Central upright keel under an underwater vehicle's hull; it carries a thruster, a sonar and trim weights. Millimetres from the hull's axis at mid-length: x aft, z up.

- Top: gripped between two angles, x −248 to 280, z −87 to −109; M4 at x −190, 25, 130, 243, z −99; an open 4.5 eye through angles and plate at x 271, z −95. Bands 12 wide pass beneath the angles' flanges at x −160 and 206; there too the key of a hull seat, 17 long and 3 thick, reaches down between the angles to z −89.4.
- Stiffening strips on both faces: M4 at x −192, −12, 168, z −119.5.
- Vertical thruster, 85 across, axis x −8, z −131 to −286; its feet reach aft to x 39 and stand against two posts, which take M4 at x 50, z −175 and −260.
- Sonar bracket: M4 at (−88, −302), (−88, −314), (−64, −302), (−64, −320), (39, −302), (39, −320). Leave x −45 to 20 free below z −300.
- Weights: 5 mm clinch studs at (−83, −254) and (77, −254).
- Load: 50 N sideways at x 63, z −400, the sonar's lowest point.
- Two a year.

Everything here lies in one plane, so one laser-cut plate of 6061 does it, 3.42 thick.

The thruster stands in a window 102 wide and 162 high, which leaves 2 above it and 5 below. Under the window an 86 mm gap keeps the sonar clamps' space free; the bracket, bolted to both legs, closes the frame again.

Sideways load bends the plate about its thin direction. Just under the strips the moment is 50 × 270 = 13.5 N m on 328 mm of width, 21 MPa. From there the outline tapers from 430 to 192 across, and at the foot of the window the stress is still only 27 MPa. The load stands under the aft leg, which may take up to twice that and still bears it easily. A straight-sided plate would carry metal that does nothing.

Two notches in the top edge, 18 long, let the bands through and take the seats' keys. Bolt holes are 4.5. The stud holes are drilled and reamed to 5 after cutting, because clinching needs a true hole. Outline corners are rounded to 2.

The model, in FreeCAD:

```python
"""Keel plate, drawn flat: x aft and y up from the hull's axis at mid-length; the thickness runs along z, from the starboard face at z = 0 to port."""

import FreeCAD as App
import Part
from FreeCAD import Vector

FORE = -1
AFT = 1
PLATE_T = 3.42  # stock plate of the keel
CLEAR = {3: 3.4, 4: 4.5, 5: 5.5, 6: 6.6}  # ISO 273 clearance holes
TUBE_D = 171.45
KEEL_X, KEEL_TOP_L, KEEL_BOTTOM_L, WINDOW_W = -12, 430, 192, 102
KEEL_SHOULDER, KEEL_KNEE, KEEL_BOTTOM, KEEL_CORNER = -129, -302, -329, 2
WINDOW_BOTTOM, EARS_GAP = -291, 86  # under the bracket the keel leaves a gap for the ears of the sonar clamps
RAIL_ENDS, RAIL_LEG, RAIL_T = (-248, 280), 22.225, 3  # stock angle
KEEL_SEAT_T = 1.2
RAIL_TOP = -TUBE_D / 2 - KEEL_SEAT_T
RAIL_BOLTS, RAIL_BOLT_Z, RAIL_EYE = (-190, 25, 130, 243), -99, (271, -95)
BANDS_X = (-160, 206)
BAND_SLOT_L = 18
BAND_SLOT_H = 4
STRIP_Z = -119.5
STRIP_PITCH = 180
POST_X = KEEL_X + WINDOW_W / 2
POST_BOLT_OUT = 11
POST_BOLTS = (-175, -260)
BALLAST_X = {FORE: -83, AFT: 77}
BALLAST_Z = -254
STUD_D = 5
STUDS = [(x, BALLAST_Z) for x in BALLAST_X.values()]
TIE_BOLTS = [(-88, -302), (-88, -314), (-64, -302), (-64, -320), (39, -302), (39, -320)]


def round_corners(solid, radius):
    """Fillet the edges that run through the thickness."""
    return solid.makeFillet(radius, [e for e in solid.Edges if e.BoundBox.ZLength > PLATE_T / 2])


top, neck = RAIL_TOP - 1, RAIL_TOP - RAIL_LEG
flank = [(KEEL_TOP_L / 2, neck), (KEEL_TOP_L / 2, KEEL_SHOULDER), (KEEL_BOTTOM_L / 2, KEEL_KNEE), (KEEL_BOTTOM_L / 2, KEEL_BOTTOM),
         (EARS_GAP / 2, KEEL_BOTTOM), (EARS_GAP / 2, WINDOW_BOTTOM), (WINDOW_W / 2, WINDOW_BOTTOM), (WINDOW_W / 2, KEEL_SHOULDER)]
bolts = [*((x, RAIL_BOLT_Z) for x in RAIL_BOLTS), RAIL_EYE, *((KEEL_X + k * STRIP_PITCH, STRIP_Z) for k in (-1, 0, 1)),
         *((POST_X + POST_BOLT_OUT, z) for z in POST_BOLTS), *TIE_BOLTS]

profile = [(RAIL_ENDS[1], neck), (RAIL_ENDS[1], top), (RAIL_ENDS[0], top), (RAIL_ENDS[0], neck), *((KEEL_X - x, z) for x, z in flank),
           *((KEEL_X + x, z) for x, z in flank[::-1])]
outline = Part.makePolygon([Vector(x, y, 0) for x, y in profile + profile[:1]])
keel = round_corners(Part.Face(outline).extrude(Vector(0, 0, PLATE_T)), KEEL_CORNER)

cutters = []
slot_w = 2 * (RAIL_T + BAND_SLOT_H)
for x in BANDS_X:
    slot = Part.makeBox(BAND_SLOT_L, slot_w, PLATE_T + 2, Vector(x - BAND_SLOT_L / 2, RAIL_TOP - slot_w / 2, -1))
    cutters.append(round_corners(slot, 2))
for x, y in bolts:
    cutters.append(Part.makeCylinder(CLEAR[4] / 2, PLATE_T + 2, Vector(x, y, -1)))
for x, y in STUDS:
    cutters.append(Part.makeCylinder(STUD_D / 2, PLATE_T + 2, Vector(x, y, -1)))

result = keel.cut(cutters)
Part.show(result)
```
